Design the upright that carries the conveyor of a board-placing machine: four a machine, 1,200 a year, all alike. Datum: the deck's top, midway between its two M8 threads, which are 156 mm apart. Across the upright's face, x to the right:

- a 16 mm guide rod at x −42, 105 up, which must not slide;
- a flanged 22 mm bearing for the width screw at x 40, 95 up;
- two M5 screws through to the conveyor rail at x ±22, 143 up;
- a sensor on two M3 screws 20 mm apart, centred at x −4, 120 up.

A 35 mm square motor hangs beside the rail, centred at x −80, with its underside 130 up. If one end of the moving rail jams, its screw pushes 1,300 N along its axis. Rod and screw must stay parallel.

A jam puts 1,300 N at 95 mm height, or 124 N m, square to the face. I cut the upright from 20 mm S235 plate. Across the slot near the foot it is 94 mm wide in all, but the screw stands over the wider leg. That leg, 76 mm wide, sees about 25 MPa if it takes the whole moment. The bolts are the weaker place: they stand only 10 mm from the sole's edge, so the moment pulls on them with 12.4 kN, and the one nearer the screw takes 9.4 kN of it. An M8 bolt of class 8.8, tightened to 25 N m, clamps with about 16 kN, so it holds. Thick plate also gives the rod a long seat; the bearing fills only 5.5 mm of its own.

The laser cuts the outline and leaves 1 mm on the soles. These are milled square to the face, since a laser's edge in 20 mm plate can be 0.3 mm out of square, which would tilt the upright by 1.6 mm at the rod. Rod bore and bearing seat are then reamed in one jig, since their spacing from upright to upright keeps rod and screw parallel. The bearing seat is 21.99 mm for a light press. An M6 thread runs down from the shoulder onto the rod and locks it.

The shoulder lies 129 mm up, so it passes 1 mm under the motor. Only a 64 mm wide tab rises beyond it to take the rail's screws. The feet are 16 mm high for the M8 bolts. A slot 36 mm wide rises 83 mm from the deck.

The part in build123d (millimetres):

```python
"""Conveyor stand. The deck's top lies at z = 755, x = 0 is midway between the M8 bolts, and y = 0 is the middle of the plate."""

import math
from functools import cache
from typing import NamedTuple
from build123d import *

UP = (0, 0, 1)
FRONT = (0, -1, 0)
BACK = (0, 1, 0)
RIGHT = (1, 0, 0)
HERE = Location()
PITCH = {2.5: 0.45, 3: 0.5, 4: 0.7, 5: 0.8, 6: 1, 8: 1.25, 10: 1.5, 12: 1.75}  # ISO 261 coarse
CLEAR = {2.5: 2.9, 3: 3.4, 4: 4.5, 5: 5.5, 6: 6.6, 8: 9, 10: 11, 12: 13.5}  # ISO 273 medium
SINK = {3: 6.5, 4: 8, 5: 10, 6: 11, 8: 15, 10: 18}  # counterbores


def seat(at, way=UP):
    """A place on a face, with z out of the face."""
    return Plane(origin=at, x_dir=BACK if abs(way[0]) > 0.9 else RIGHT, z_dir=way).location


def row(pitch, count):
    return [pitch * (k - (count - 1) / 2) for k in range(count)]


class Screws(NamedTuple):
    """Like screws that hold one piece: their seats give the holes in both pieces and the places of the screws."""

    kind: str
    d: float
    length: float
    grip: float
    seats: list

    def at(self, *frames):
        return self._replace(seats=[frame * place for frame in frames for place in self.seats])

    def inside(self, frame):
        return self.at(frame.inverse())


def screws(d, length, grip, way, points, kind="Cap"):
    return Screws(kind, d, length, grip, [seat(point, way) for point in points])


DECK_Z = 755
STAND_T = 20
STAND_TOP = 912
ROD_AT, ROD_D, WIDTH_SCREW_AT = (-42, 860), 16, (40, 850)
STAND_SEAT = 21.99
SENSOR_SCREWS = screws(3, 16, 10, UP, [(x, 0, 10) for x in row(20, 2)])
STAND_BOLTS = screws(8, 30, 16, UP, [(x, 0, DECK_Z + 16) for x in row(156, 2)])
STAND_HOLES = [(x, 898) for x in row(44, 2)]
WIDTH_SENSOR_AT = seat((-4, -STAND_T / 2, 875), FRONT)  # fitted on one upright of the four; it sees the moving rail's carrier at the greatest width
CUT = Mode.SUBTRACT
STANDING = (Align.CENTER, Align.CENTER, Align.MIN)


def span(width, middle=0):
    return middle - width / 2, middle + width / 2


def post(d, z, places=(HERE,), mode=Mode.ADD):
    """A round boss or hole between two heights, at each place."""
    with Locations(*[(place if isinstance(place, Location) else Pos(*place)) * Pos(0, 0, min(z)) for place in places]):
        Cylinder(d / 2, abs(z[1] - z[0]), align=STANDING, mode=mode)


def course(corners, closed):
    """Lines and arcs through corners (u, v) or (u, v, radius)."""
    points, turns = [Vector(*corner[:2]) for corner in corners], []
    for k, (point, corner) in enumerate(zip(points, corners)):
        if len(corner) < 3:
            turns.append((point, None, point))
            continue
        before, after = (points[k - 1] - point).normalized(), (points[(k + 1) % len(points)] - point).normalized()
        half = math.radians(before.get_angle(after)) / 2
        reach, rise = corner[2] / math.tan(half), corner[2] / math.sin(half) - corner[2]
        turns.append((point + before * reach, point + (before + after).normalized() * rise, point + after * reach))
    edges = [Edge.make_three_point_arc(*turn) for turn in turns if turn[1] is not None]
    pairs = zip(turns, turns[1:] + turns[:closed])
    return edges + [Edge.make_line(a[2], b[0]) for a, b in pairs if (a[2] - b[0]).length > 1e-6]


def outline(corners):
    return Face(Wire(course(corners, True)))


def prism(plane, corners, depth, mode=Mode.ADD):
    """An outline on a plane, extruded between two levels along the plane's normal."""
    extrude(plane.offset(min(depth)) * outline(corners), amount=abs(depth[1] - depth[0]), dir=plane.z_dir, mode=mode)


def along_y(corners, y, mode=Mode.ADD):
    prism(Plane.XZ, corners, (-y[0], -y[1]), mode)


def turned(profile, mode=Mode.ADD, places=(HERE,)):
    """A profile of (radius, height) revolved about z."""
    body = Solid.revolve(Plane.XZ * outline(profile), 360, Axis.Z)
    with Locations(*places):
        add(body, mode=mode)


def countersink(d):
    """The profile of an ISO 10642 head under z = 0."""
    return [(0, 0), (1.12 * d, 0), (0.5 * d, -0.62 * d), (0, -0.62 * d)]


def clearance(group, sunk=0):
    """The clearance holes of a group of screws; sunk: how far their counterbores rise above the seats."""
    post(CLEAR[group.d], (-group.grip, 0), group.seats, CUT)
    if sunk:
        post(SINK[group.d], (0, sunk), group.seats, CUT)
    if group.kind == "Countersunk":
        turned(countersink(group.d), CUT, group.seats)


def blind_thread(d, depth, places, pitches=3):
    """Tapped holes under z = 0, drilled so many pitches deeper."""
    core, floor = round(d - PITCH[d] + 0.01, 1) / 2, depth + pitches * PITCH[d]
    turned([(0, 0), (d / 2, 0), (d / 2, -depth), (core, -depth), (core, -floor), (0, -floor - core * math.tan(math.radians(31)))], CUT, places)


def tapped(group, through=0):
    """The threads of a group of screws: blind, or through a wall of the given thickness."""
    mouths = [place * Pos(0, 0, -group.grip) for place in group.seats]
    if through:
        post(group.d, (-through, 0), mouths, CUT)
    else:
        blind_thread(group.d, math.ceil(group.length - group.grip + 1.5 * PITCH[group.d]), mouths)


def stand_top():
    return [(64, 884), (34, 884, 6), (34, STAND_TOP), (-30, STAND_TOP), (-30, 884, 6), (-66, 884)]


@cache
def make_conveyor_stand():
    with BuildPart() as part:
        y, foot = span(STAND_T), DECK_Z + 16
        along_y([(-90, foot), (-90, DECK_Z), (-48, DECK_Z), (-48, 838, 5), (-12, 838, 5), (-12, DECK_Z), (90, DECK_Z), (90, foot), (64, foot), *stand_top(), (-66, foot)], y)
        post(ROD_D, y, [seat((ROD_AT[0], 0, ROD_AT[1]), BACK)], CUT)
        post(STAND_SEAT, y, [seat((WIDTH_SCREW_AT[0], 0, WIDTH_SCREW_AT[1]), BACK)], CUT)
        post(6, (ROD_AT[1], 884), [(ROD_AT[0], 0)], CUT)
        post(CLEAR[5], y, [seat((x, 0, z), BACK) for x, z in STAND_HOLES], CUT)
        clearance(STAND_BOLTS)
        tapped(SENSOR_SCREWS.at(WIDTH_SENSOR_AT))
    return part.part


result = make_conveyor_stand()
```
